This is the hinge pin of the last joint in a powered prosthetic thumb.

- It passes two cheeks of 1 mm stainless sheet, 12.4 mm apart inside and folded within 0.15 mm, and the last thumb segment between them, 12.2 mm wide. All are reamed to 2.8 mm in line.
- The segment swings about 36 degrees, many times a day, and the cheeks must not be squeezed against it.
- The pin must stay in by itself, yet come out for service from the sides.
- Both ends show. The thumb is 17.8 mm wide here and nothing may stand out beyond that.
- When the motor drives the closed segment onto its stop, the pin is loaded across with about 200 N.
- Sweat and splashes reach it.
- Production is 2,000 a year.

A plain pressed pin would be hard to draw out of 1 mm sheet, so this one has a head at each end: one turned on, the other a truss-head M1.6 screw. The shank is 14.5 mm long, 0.1 mm more than the 14.4 mm it passes. The screw therefore tightens against the pin and not against the cheeks, unless these are folded more than 0.1 mm too wide. At the full 0.15 mm it draws them in by 0.05 mm, and they still stand 14.5 - 2 = 12.5 mm apart, 0.3 mm more than the segment's width. Low-strength thread-locker keeps the screw from working loose as the segment swings, and still lets it out for service.

The shank is ground to 2.76 mm, which gives 0.04 mm of play in the 2.8 mm bores. The head is 3.6 mm across, 1.3 mm high and domed, with a 1.3 mm hexagon socket to hold it while the screw is turned. With a screw head of the same size the assembly is 17.1 mm wide, inside the thumb's 17.8 mm.

It is turned from stainless 420 and hardened against wear. This steel resists splashes, but the salt in sweat can pit it. The pin is therefore passivated and greased, and is looked at in each service and replaced if it rusts. The weaker shear plane is where the M1.6 thread hollows the shank: 100 / 4.0 = 25 MPa.

The model, in build123d:

```python
"""Thumb pin."""

from build123d import *

SHEET = 1.0  # thickness of the cheeks' sheet
PIVOT, PIVOT_PLAY = 2.8, 0.04  # reamed bore of the headed pins, and what comes off the pin
PIN_HEAD, PIN_SOCKET, PIN_SCREW, PIN_THREAD = (3.6, 1.3), (1.3, 0.9), 1.6, 3.6
FORK_W = 10.6
TIP_LINK_GAP = 9.6
CHANNEL_GAP = 12.4
UP = (Align.CENTER, Align.CENTER, Align.MIN)
CUT = Mode.SUBTRACT


def outline(plane, corners):
    """A polygon; a corner's third number rounds it."""
    with BuildSketch(plane) as sketch:
        with BuildLine():
            Polyline(*[corner[:2] for corner in corners], close=True)
        make_face()
        for u, v, radius in (corner for corner in corners if len(corner) == 3):
            fillet(sketch.vertices().sort_by_distance((u, v, 0))[0], radius)
    return sketch.sketch


def hole(at, way, diameter, depth, countersink=0.0):
    """A hole from a point on a face, along way."""
    with Locations(Plane(at, z_dir=way)):
        Cylinder(diameter / 2, depth, align=UP, mode=CUT)
        if countersink:
            Cone(countersink / 2, diameter / 2, (countersink - diameter) / 2, align=UP, mode=CUT)


def turned(profile):
    revolve(outline(Plane.XZ, profile), Axis.Z)


def pin_profile(grip):
    r, (head, height) = (PIVOT - PIVOT_PLAY) / 2, PIN_HEAD
    return [(0, -grip - 0.1), (r - 0.1, -grip - 0.1), (r, -grip + 0.2), (r, 0), (head / 2, 0), (head / 2, height, 0.9), (0, height)]


PIN_GRIPS = {"Joint pin": FORK_W, "Thumb pin": CHANNEL_GAP + 2 * SHEET, "Tip link pin": TIP_LINK_GAP + 2 * SHEET}


def hex_socket(z, across_flats, depth):
    with BuildSketch(Plane.XY.offset(z)) as socket:
        RegularPolygon(across_flats / 2, 6, major_radius=False)
    extrude(socket.sketch, -depth, mode=CUT)


grip = PIN_GRIPS["Thumb pin"]

with BuildPart() as pin:
    turned(pin_profile(grip))
    hole((0, 0, -grip - 0.1), (0, 0, 1), PIN_SCREW, PIN_THREAD)
    hex_socket(PIN_HEAD[1], *PIN_SOCKET)

result = pin.part
```
